The back wall of a furnace lid lets out the cooling air, 90 m³/h, and carries the hinges. x runs from the lid's middle, to the right as seen from the front; z from the seam plane. The wall is welded between side walls at x = ±298.5, from z = 0.76 up to the cap at z = 149.

Two hinges take M5 screws at x = ±152 and ±188, z = 21, into threaded steel behind the wall, a 4.76 mm ledge welded to it from x = −270 to 270 and z = 8 to 36; each hinge pulls with about 100 N. The cap brings three tabs down inside the wall, at x = −250, 0 and 250, from z = 131 up, with M4 threads at z = 143. They slide 5 mm sideways into place. A cable gland M16 sits at (80, 60) and a press-in M4 earth stud at (20, 60). The air is near 40 °C. 100 a year.

Air and hinges share this wall, so they get separate zones: hinges low, slots high. It is DC01, 1.52 mm, laser-cut, with a single 12 mm fold along the seam for stiffness. The top edge stays plain, because a fold there would block the cap's tabs.

Sixteen slots, 100 × 6 mm, lie in four columns between z = 85 and 129, just under the tabs. Together they open 95 cm², so 90 m³/h leaves at about 2.6 m/s. A width of 6 mm keeps fingers out. Between the columns 30 mm of sheet remains, and 6.7 mm between the rows.

The hinge screws pass through Ø6 clearance holes and clamp the sheet against the threaded ledge behind. The ledge is welded to this sheet, not to the side walls, so it spreads each hinge's 100 N and the sheet leads it on to them. The 84 mm of sheet below the slots, 128 mm² at each end, bear that with under 1 MPa of shear. The gland's hole is 16.2 mm, the cap's are 4.5, and the stud's is 4 mm for pressing in.

CAD program (build123d, mm):

```python
"""Lid back."""

from build123d import *

T15 = 1.52
CLEAR = {3: 3.4, 4: 4.5, 5: 5.5, 6: 6.6, 8: 9, 12: 13.5}
SLOT_W, SLOT_PITCH = 6, 12.7
FUR_W = 600
FUR_D = 390
SEAM = T15 / 2
RIM = 12
LID_H = 149
WALL_X = FUR_W / 2 - T15
HINGE_X = 170
CAP_FIXINGS_X = (-250, 0, 250)
LEDGE_SCREW_Z = 21
CUT = Mode.SUBTRACT
UP = (Align.CENTER, Align.CENTER, Align.MIN)
WAYS = {"+x": ((0, 1, 0), (1, 0, 0)), "-x": ((0, -1, 0), (-1, 0, 0)), "+y": ((-1, 0, 0), (0, 1, 0)),
        "-y": ((1, 0, 0), (0, -1, 0)), "+z": ((1, 0, 0), (0, 0, 1)), "-z": ((1, 0, 0), (0, 0, -1))}
HERE = [Location()]


def spot(x=0, y=0, z=0, way="+z"):
    """A place whose z points along way; on upright faces its y points up."""
    return Location(Plane((x, y, z), *WAYS[way]))


def on(frames, places):
    """Each of the places, taken in each of the frames."""
    frames = frames if isinstance(frames, list) else [frames]
    return [f * p for f in frames for p in (places if isinstance(places, list) else [places])]


def rod(d, z0, z1, at=HERE, mode=Mode.ADD):
    with Locations(*on(at, Pos(0, 0, z0))):
        Cylinder(d / 2, z1 - z0, align=UP, mode=mode)


def bore(d, z0, z1, at=HERE):
    rod(d, z0, z1, at, CUT)


def slots(length, width, z0, z1, at, mode=CUT):
    with BuildSketch() as outline:
        SlotOverall(length, width)
    extrude([p * outline.face() for p in on(at, Pos(0, 0, z0))], z1 - z0, mode=mode)


def outline_of(points):
    """A face through points (u, v), or (u, v, radius) for a rounded corner."""
    with BuildSketch() as outline:
        with BuildLine():
            Polyline(*[p[:2] for p in points], close=True)
        make_face()
        for u, v, radius in (p for p in points if len(p) == 3):
            fillet(outline.vertices().sort_by_distance((u, v, 0))[0], radius)
    return outline.face()


def prism(points, start, end, plane=Plane.XY, mode=Mode.ADD):
    extrude(plane.offset(start) * outline_of(points), end - start, dir=plane.z_dir, mode=mode)


def folded(points, t, start, end, plane):
    """Bent sheet: one face runs through the points, and the metal lies to their left."""
    line = [Vector(p) for p in points]
    ways = [(b - a).normalized() for a, b in zip(line, line[1:])]
    near, far = [], []
    for p, a, b in zip(line, [ways[0], *ways], [*ways, ways[-1]]):
        q = p + Vector(-(a + b).Y, (a + b).X) * (t / (1 + a.dot(b)))
        radii = [(), ()] if a is b else [(2 * t,), (t,)] if a.cross(b).Z > 0 else [(t,), (2 * t,)]
        near.append((p.X, p.Y, *radii[0]))
        far.append((q.X, q.Y, *radii[1]))
    prism(near + far[::-1], start, end, plane)


def vent_rows(count, y0, x=0):
    return [Pos(x, y0 + k * SLOT_PITCH) for k in range(count)]


HALVES = [Rot(0, 0, 0), Rot(0, 180, 0)]  # base, lid
HINGE_HOLES = [spot(s * HINGE_X + x, FUR_D / 2, -LEDGE_SCREW_Z, "+y") for s in (-1, 1) for x in (-18, 18)]
CAP_SCREWS = [spot(x, FUR_D / 2, LID_H - 6, "+y") * Rot(0, 0, 90) for x in CAP_FIXINGS_X]
LID_GLAND = spot(80, FUR_D / 2, 60, "+y")
LID_EARTH = spot(20, FUR_D / 2, 60, "-y")

with BuildPart() as p:
    folded([(FUR_D / 2 - RIM, SEAM), (FUR_D / 2, SEAM), (FUR_D / 2, LID_H)], T15, -WALL_X, WALL_X, Plane.YZ)
    slots(100, SLOT_W, -T15, 0, on(spot(0, FUR_D / 2, 0, "+y"), [row for x in (-195, -65, 65, 195) for row in vent_rows(4, 88, x)]))
    bore(6, -T15, 0, on(HALVES[1], HINGE_HOLES))
    bore(CLEAR[4], -T15, 0, CAP_SCREWS)
    bore(16.2, -T15, 0, LID_GLAND)
    bore(4, 0, T15, LID_EARTH)

result = p.part
```
